A robot finds its charging dock by three infrared lamps in the dock's tower. Your part shapes their light: a middle beam of no more than 5° to each side, and two outer beams that leave a lane 11 mm wide between them.

In the dock's frame x runs away from the robot, y across, z up. The lamps hang under a board whose underside is at z 70. They stand at x 61.5, y 0 and ±5.5, and shine toward smaller x; the outer two are turned 30° outward. The board has 3 mm holes at x 64, y ±11, which sit on spigots with pilot holes for 1.7 mm screws, and 1.5 mm holes at x 66.2, y ±6.8. A plug, 8 mm wide in y and 3 mm in x, hangs at x 66, y 0, down to z 63.7.

The tower leaves x 52 to 69 and 18.4 mm to each side. Board, divider, screws and plug go onto the tower's cap, which carries the spigots, from below; the cap then takes them into the tower from above. 100,000 a year.

Stray light would blur the beams, so the part is black: ABS, injection moulded, with all walls standing on one floor and pulled upward.

A mask stands about 8 mm ahead of the lamps. Its slit, 0.6 mm wide at the floor, lets the middle lamp through: for a point of light, 0.3 mm over 8.3 mm is 2° to each side. The real beam is wider: half of a 0.3 mm chip, 0.05 mm of draft at the slit's top, 0.11 mm of play and 0.1 mm for a lamp soldered aside make it 0.71 mm over 8.3 mm, or 4.9°. The pegs have only 0.05 mm of play all round, but they stand 13.6 mm apart and 13 mm behind the slit, so the mask can also turn, and the slit moves by up to 0.11 mm. A slit of 0.7 mm would give 5.2°, and one of 1 mm 6.3°. The mask's outer edges are at y ±5.8 at the floor, 0.3 mm outside the outer lamps: 0.2 mm for chip and draft, and 0.1 mm for lamps soldered aside. In line with the lamps, at y ±5.5, they would keep the lane 11 mm wide only for a point of light and an upright edge: with a lamp chip 0.3 mm wide, and 0.05 mm lost to draft at the top of the edge, light would pass inward by 0.2 mm over 8.3 mm, or 24 mm a metre on each side, and the lane would close about 0.23 m ahead. At ±5.8 the lane stays at least 11 mm wide; with the lamps in their places it widens ahead, by 12 mm a metre on each side. Play at the pegs moves both edges alike, so it turns the lane by less than 1° and doesn't narrow it.

Two fins beside the middle lamp run from the mask to behind the lamps, so no lamp shines through its neighbour's opening. The middle beam still widens into the outer ones, from about 120 mm ahead of the lamps with chip and draft alone, and from about 83 mm with play and lamps soldered aside as well.

The floor is 1.2 mm thick, at z 63.8, with a bay for the plug and its wires. Two hollow posts reach up to the board, and the same screws clamp divider and board together from below. Two 1.4 mm pegs enter the small holes, so the slit lines up with the lamps and not with the screws.

The model, in build123d:

```python
"""Beam divider. A mask 8 mm ahead of the three lamps, which hang under their board. Its slit keeps the middle beam within 5 degrees to each side."""

import math
from build123d import *

DRAFT = 0.7
RIB = 1.2
SMALL_BOSS_D = 3.8
SMALL_CLEAR_D = 2
PLAY = 0.1
TOWER_ROWS = [(2.6, 33, 76.6, 39), (4.5, 40, 76.1, 35), (8, 44, 75.6, 31.5), (14, 46.5, 75.1, 28.5), (24, 48, 74.4, 26), (42, 49, 73.2, 23.4), (62, 49.6, 72, 21.6), (88, 50.2, 70.7, 20)]
DOCK_WALL = 1.8
TOWER_H = 85
BEACON_BOARD_Z = 70
BEACON_SCREWS = [(64, -11), (64, 11)]
DIVIDER_Z = 63.8
LAMP_Y = 5.5
EDGE_OUT = 0.3  # the mask's edges stand so far outside the outer lamps, for chip, draft and lamps soldered aside
MASK_X = 53.2
SLIT_W = 0.6  # at the floor
FIN_Y = 1.7
FIN_END = 63.2
DOCK_BOARD_T = 1
BEACON_PEGS = [(66.2, -6.8), (66.2, 6.8)]
PEG_D = 1.5


def block(x0, x1, y0, y1, z0, z1, draft=DRAFT):
    """A box with the given outline at z0, which narrows by its draft toward z1."""
    with BuildPart() as box:
        with BuildSketch(Plane.XY.offset(z0)):
            with Locations(((x0 + x1) / 2, (y0 + y1) / 2)):
                Rectangle(abs(x1 - x0), abs(y1 - y0))
        extrude(amount=z1 - z0, taper=draft)
    return box.part


def post(at, d, root, tip, on=Plane.XY, draft=DRAFT):
    """A drafted round boss or core pin, d across at its tip."""
    length = abs(tip - root)
    foot = Plane(on.from_local_coords((*at[:2], root)), x_dir=on.x_dir, z_dir=on.z_dir * math.copysign(1, tip - root))
    return Solid.make_cone(d / 2 + length * math.tan(math.radians(draft)), d / 2, length, foot) if draft else Solid.make_cylinder(d / 2, length, foot)


def hole(at, d, start, end, on=Plane.XY):
    return post(at, d, start, end, on, draft=0)


def oval(z, x0, x1, y0, y1, fullness=(2, 2), widest=None, count=32):
    """A closed outline at height z, widest at x = widest. Fullness, front and rear: 2 is an ellipse, 4 nearly square."""
    xm, ym, points = (x0 + x1) / 2 if widest is None else widest, (y0 + y1) / 2, []
    for k in range(count):
        c, s = math.cos(k * math.tau / count), math.sin(k * math.tau / count)
        n = fullness[c > 0]
        r = (abs(c) ** n + abs(s) ** n) ** (-1 / n)
        points.append(Vector(xm + r * c * (x1 - xm if c > 0 else xm - x0), ym + r * s * (y1 - ym), z))
    return Wire([Edge.make_spline(points, periodic=True, parameters=list(range(count + 1)))])


def tower_outline(z, front, back, half, inset=0.0):
    """A D: round to the robot, flat to the wall, rounder at its foot."""
    return oval(z, front + inset, back - inset, inset - half, half - inset, (2.2, 3.5), back - 5 - 0.6 * max(half - 22, 0))


def tower_row(z):
    """The tower's front, back and half width at a height near its top."""
    (z0, *low), (z1, *high) = TOWER_ROWS[-2:]
    return [a + (b - a) * (z - z0) / (z1 - z0) for a, b in zip(low, high)]


floor = DIVIDER_Z + RIB
with BuildPart() as divider:
    with BuildSketch(Plane.XY.offset(DIVIDER_Z)):
        add(Face(tower_outline(0, *tower_row(TOWER_H), DOCK_WALL + 0.5)))
        with Locations((FIN_END + 0.4, 0)):  # bay for the plug
            RectangleRounded(12, 9.4, 1, align=(Align.MIN, Align.CENTER), mode=Mode.SUBTRACT)
    extrude(amount=RIB, dir=(0, 0, 1))
    for side in (-1, 1):
        add(block(MASK_X, MASK_X + RIB, side * SLIT_W / 2, side * (LAMP_Y + EDGE_OUT), floor, BEACON_BOARD_Z, 0.6))
        add(block(MASK_X + 0.5, FIN_END, side * FIN_Y, side * (FIN_Y + RIB), floor, BEACON_BOARD_Z))
    add([post(at, SMALL_BOSS_D + 0.6, floor, BEACON_BOARD_Z) for at in BEACON_SCREWS])
    add([post(at, 2.4, floor, BEACON_BOARD_Z) for at in BEACON_PEGS])
    add([hole(at, PEG_D - PLAY, BEACON_BOARD_Z, BEACON_BOARD_Z + DOCK_BOARD_T + 0.3) for at in BEACON_PEGS])
    add([post(at, SMALL_CLEAR_D, BEACON_BOARD_Z, DIVIDER_Z) for at in BEACON_SCREWS], mode=Mode.SUBTRACT)

result = divider.part
```
